The battery of a toy quadcopter slides into this cover from the rear. Datum: y forward, z up from the floor.

The cover closes a chassis skirt at z = 14.3 mm, 12.7 mm either side of the middle, with its nose at y = 44. Bosses for 1.4 × 5 mm screws are at (±15.2, 20) and (±15.2, −33.2). The battery is 22.4 mm wide, lies from z = 3.6 up and ends at y = 29.5; it warms in use. Its sprung barbs have their catching faces at y = −30.9, between z = 5.2 and 10.2, and reach x = ±12.5. Fingers grip the battery behind y = −36. It plugs into a socket 8 mm wide and 4.8 mm high, centred at z = 10.2, with its mouth at y = 29.7 and a flange, 9.6 mm wide, 1.25 mm behind that. Two ribs hold the socket between them; they hang from the chassis at x = ±4.5, down to z = 5.2, and end at y = 37.2. A downward sensor at y = 35.3 has a 4.4 mm lens. Children push the battery in hard. Keep 2 mm off the floor. 100,000 a year.

Polypropylene, injection moulded at 0.75 mm, makes a light trough that survives scraping. It parts at the seam and ends at y = −35.3, which leaves the grip free. The floor's underside is at z = 2.7. A shallow skid at the mouth, where the trough is open and weakest, goes down to 2.25.

Each side wall has a slot 3.2 mm wide for a barb, with 0.2 mm of play. The slots run open to the seam, so the core forms them without slides.

A bulkhead 1.2 mm thick at y = 29.7 stops the battery. It is notched round the socket, so the socket's flange pulls against it when the battery is drawn out. Its two horns enter the skirt and locate the cover. Two ribs in the nose back the socket's mounting against the push.

Six vents, 26 × 5.4 mm, cool the battery and save about half a gram. A 5 mm hole serves the sensor. Four ears take the screws.

The part in FreeCAD (millimetres):

```python
"""Belly cover."""

import math
import FreeCAD as App
import Part
from FreeCAD import Vector

SEAM = 14.3  # belly cover meets chassis
DECK = 19  # top of the chassis, underside of the wing
GAP = 0.2  # between mouldings that lie side by side
DRAFT = 1
SLOPE = math.tan(math.radians(DRAFT))
FRAME_WALL = 0.75
HULL_X = 12.7
HULL_Y = (-55.5, 44)
SENSOR_SPLAY = 35  # the facets at the corners of nose and tail look so many degrees to the side
FACET_SLOPE = math.tan(math.radians(SENSOR_SPLAY))
NOSE_FACET = [(10.2, HULL_Y[1] - (10.2 - 4.6) * FACET_SLOPE, 3.5), (4.6, HULL_Y[1], 3.5)]
NOSE_EDGE = [(HULL_X, 30, 12), *NOSE_FACET]
HOLDER = (1, 32.2, 37.2, 5.2)  # two ribs hang from the deck and take battery socket and flow sensor between them: thickness, from, to, lowest z
BOSS_D = 3.4
EAR_X = 15.2
EAR_Y = (20, -33.2)
CLEAR_D = 1.8
BOARD_T = 0.8
PACK_Y = (-27.7, 29.5)
PACK_PLAY = 0.2  # behind the barbs
BARB = (1.05, -30.9, 0.4)  # height, y of its catching face, land
CHARGER_Z = 7.8
POWER_PLUG = (6, 7.5, 3.2)  # on the pack: width, length, height
POWER_SOCKET = (8, 6.5, 4.8)
BELLY_WALL = 0.75
EAR_T = 1
BELLY_LOW = 2.7
BELLY_R = 2.4
BELLY_END = -35.3
BELLY_VENTS = (5.4, 26, 7.2, (12, -17))  # cool the pack: width, length, pitch, y of each row
SKID = (21, 4.6, 0.45)  # stiffens the floor at the bay's mouth: width, length, height
CATCH_SLOT = (3.2, 4.8)  # for a barb, in each side wall: width, lowest z
BULKHEAD_Y = PACK_Y[1] + GAP
BULKHEAD_T = 1.2
FLOW_Y = 35.3
FLOW_HOLE = 5


def rounded_outline(corners, z):
    """A closed wire at height z with corners (x, y, radius)."""
    arcs = []
    for k, (x, y, r) in enumerate(corners):
        here = Vector(x, y, z)
        back = (Vector(*corners[k - 1][:2], z) - here).normalize()
        ahead = (Vector(*corners[(k + 1) % len(corners)][:2], z) - here).normalize()
        half = back.getAngle(ahead) / 2
        middle = (back + ahead).normalize()
        reach = r / math.tan(half)
        arcs.append((here + back * reach, here + middle * (r / math.sin(half) - r), here + ahead * reach))
    edges = []
    for k, arc in enumerate(arcs):
        edges.append(Part.Arc(*arc).toShape())
        edges.append(Part.LineSegment(arc[2], arcs[(k + 1) % len(arcs)][0]).toShape())
    return Part.Wire(edges)


def prism(points, direction):
    return Part.Face(Part.makePolygon(points + points[:1])).extrude(direction)


def slot(centre, half, radius):
    """A slot's face; `half` leads from its centre to the centre of one round end."""
    tip = Vector(half).normalize() * radius
    side = Vector(-tip.y, tip.x, 0)
    a, b = centre + half, centre - half
    edges = [
        Part.LineSegment(b - side, a - side),
        Part.Arc(a - side, a + tip, a + side),
        Part.LineSegment(a + side, b + side),
        Part.Arc(b + side, b - tip, b - side),
    ]
    return Part.Face(Part.Wire([e.toShape() for e in edges]))


def drafted_block(width, length, radius, low, high, y=0):
    """A block with round corners, of that size at `low`, that narrows by its draft toward `high` (above or below)."""
    less = SLOPE * abs(high - low)
    wires = []
    for z, inset in ((low, 0), (high, less)):
        dx, dy, r = width / 2 - inset, length / 2 - inset, radius - inset
        wires.append(rounded_outline([(-dx, y + dy, r), (dx, y + dy, r), (dx, y - dy, r), (-dx, y - dy, r)], z))
    return Part.makeLoft(wires, True, True)


def inset_corners(corners, inset):
    """Corners (x, y, radius) of a convex outline that runs clockwise, moved inward."""
    out = []
    for k, (x, y, r) in enumerate(corners):
        here = Vector(x, y, 0)
        before = (here - Vector(*corners[k - 1][:2], 0)).normalize()
        after = (Vector(*corners[(k + 1) % len(corners)][:2], 0) - here).normalize()
        a, b = (Vector(v.y, -v.x, 0) for v in (before, after))
        moved = here + (a + b) * (inset / (1 + a.dot(b)))
        out.append((moved.x, moved.y, r - inset))
    return out


def chassis_plan(inset, edge, z):
    corners = inset_corners(edge[::-1] + [(-x, y, r) for x, y, r in edge], inset)
    return rounded_outline(corners, z)


def chassis_block(inset, z, edge):
    """The outline of chassis or belly, drafted from the seam up or down to z."""
    return Part.makeLoft([chassis_plan(inset, edge, SEAM), chassis_plan(inset + SLOPE * abs(z - SEAM), edge, z)], True, True)


EARS = [(side * EAR_X, y) for y in EAR_Y for side in (1, -1)]
POWER_Z = CHARGER_Z + BOARD_T + POWER_PLUG[2] / 2  # axis of the battery plug
BELLY_EDGE = [(HULL_X, BELLY_END - 5, 3.5), *NOSE_EDGE]


def belly_block(wall=0.0):
    """The belly's outside, or the room `wall` inside it."""
    block = chassis_block(wall, BELLY_LOW + wall, BELLY_EDGE)
    floor = min(block.Faces, key=lambda f: f.CenterOfMass.z)
    return block.makeFillet(BELLY_R - wall, floor.Edges)


def bay_openings():
    """The mouth of the bay, and the slots in its side walls that the pack's barbs catch in."""
    width, low = CATCH_SLOT
    catch, lean = BARB[1] - PACK_PLAY, SLOPE * (SEAM - low) / 2
    mouth = [(BELLY_END - lean, BELLY_LOW), (BELLY_END + lean, SEAM), (HULL_Y[0], SEAM), (HULL_Y[0], BELLY_LOW)]
    openings = [prism([Vector(-HULL_X - 1, y, z) for y, z in mouth], Vector(2 * (HULL_X + 1), 0, 0))]
    catch_slot = [(catch, low), (catch + width, low), (catch + width + lean, SEAM), (catch - lean, SEAM)]
    for side in (1, -1):
        openings.append(prism([Vector(side * HULL_X - 1.5, y, z) for y, z in catch_slot], Vector(3, 0, 0)))
    return openings


socket_low = POWER_Z - POWER_SOCKET[2] / 2
vent_w, vent_l, vent_pitch, vent_rows = BELLY_VENTS

# ears
ears = []
for x, y in EARS:
    ear = slot(Vector(math.copysign(EAR_X - 1, x), y, SEAM), Vector(1, 0, 0), (BOSS_D + 0.4) / 2)
    ears.append(ear.extrude(Vector(0, 0, -EAR_T)))
belly = belly_block().multiFuse(ears).removeSplitter()
belly = belly.cut(belly_block(BELLY_WALL))
belly = belly.fuse(drafted_block(*SKID[:2], 1, BELLY_LOW + BELLY_WALL / 2, BELLY_LOW - SKID[2], BELLY_END + SKID[1] / 2 + 0.1))
for opening in bay_openings():
    belly = belly.cut(opening)

# the bulkhead stops the pack, takes the pull on the socket's flange, and locates the cover by two horns in the skirt
bulkhead = belly_block(BELLY_WALL / 2).fuse(chassis_block(FRAME_WALL + 0.1, DECK, BELLY_EDGE))
bulkhead = bulkhead.common(drafted_block(2 * HULL_X + 2, BULKHEAD_T, 0.3, BELLY_LOW, SEAM + 1.2, BULKHEAD_Y + BULKHEAD_T / 2))
notch, shoulder = POWER_SOCKET[0] / 2 + 0.1, socket_low + POWER_SOCKET[2] - 1
half = [(notch, socket_low), (notch + 0.05, shoulder - 1), (notch + 0.7, shoulder), (HULL_X - 5, shoulder), (HULL_X - 2.5, DECK)]
profile = half + [(-x, z) for x, z in half[::-1]]
bulkhead = bulkhead.cut(prism([Vector(x, BULKHEAD_Y - 2, z) for x, z in profile], Vector(0, 4, 0)))
belly = belly.fuse(bulkhead)

# two ribs from the nose back the socket's holder against the pack's push
for side in (1, -1):
    rib = drafted_block(0.95, HULL_Y[1] - HOLDER[2], 0.2, BELLY_LOW, POWER_Z - 1)
    rib = rib.translated(Vector(side * (POWER_SOCKET[0] / 2 + 0.7), (HOLDER[2] + HULL_Y[1]) / 2, 0))
    belly = belly.fuse(rib.common(belly_block(BELLY_WALL / 2)))
belly = belly.removeSplitter()

holes = [Part.makeCylinder(FLOW_HOLE / 2, BELLY_WALL, Vector(0, FLOW_Y, BELLY_LOW))]
for y in vent_rows:
    for x in (-vent_pitch, 0, vent_pitch):
        vent = slot(Vector(x, y, BELLY_LOW), Vector(0, (vent_l - vent_w) / 2, 0), vent_w / 2)
        holes.append(vent.extrude(Vector(0, 0, BELLY_WALL)))
for x, y in EARS:
    holes.append(Part.makeCylinder(CLEAR_D / 2, EAR_T, Vector(x, y, SEAM - EAR_T)))
for hole in holes:
    belly = belly.cut(hole)

result = belly
Part.show(result)
```
